This piece joins the sections of a take-apart pole on a pool vacuum. Call the joint plane zero. On the plus side it is fixed for good inside a tube of 22.2 mm bore, with a 3 mm cross pin at +30 mm. On the minus side it slides by hand into the next tube, of the same bore, or into a plastic socket that narrows to 22.3 mm at -44 mm. A bought hairpin spring sits inside, and its 7 mm stud must come out on one side at -20 mm. The joint may be bent with 18 N m. It gets wet with pool water every time. Yearly number: 100,000.

Swaging the tube's end would save this piece, but it needs special tooling. A short length of smaller tube does the same with a saw and a drill.

At 22 mm outside it has 0.1 mm a side in the pole, which slides freely and leaves a film for epoxy at the fixed end. With a 1.2 mm wall the section modulus is 387 mm³, so 18 N m gives 47 MPa at the joint, well within 6063-T6.

The length is 90 mm, half on each side. An engagement of 45 mm is twice the diameter, so the joint doesn't rock much and the socket's narrow part still guides the end.

The stud's hole is 7.5 mm in one wall, and the pin's 3 mm hole passes through both. The piece is tumbled after drilling, because burrs would scratch the tube it slides in, and then anodised.

The model, in CadQuery:

```python
"""Pole sleeve."""

import cadquery as cq

SLEEVE_D, SLEEVE_WALL, SLEEVE_L, LOCK_PIN_D, LOCK_PIN_X = 22, 1.2, 90, 3, 30
STUD_BACK = 20
STUD_HOLE_D = 7.5

sleeve = (
    cq.Workplane("YZ")
    .circle(SLEEVE_D / 2)
    .circle(SLEEVE_D / 2 - SLEEVE_WALL)
    .extrude(SLEEVE_L / 2, both=True)
)
stud_hole = (
    cq.Workplane("XZ", origin=(-STUD_BACK, -SLEEVE_D / 2, 0))
    .circle(STUD_HOLE_D / 2)
    .extrude(-5)
)
lock_pin_hole = (
    cq.Workplane("XY", origin=(LOCK_PIN_X, 0, 0))
    .circle(LOCK_PIN_D / 2)
    .extrude(SLEEVE_D, both=True)
)

result = sleeve.cut(stud_hole).cut(lock_pin_hole)
```
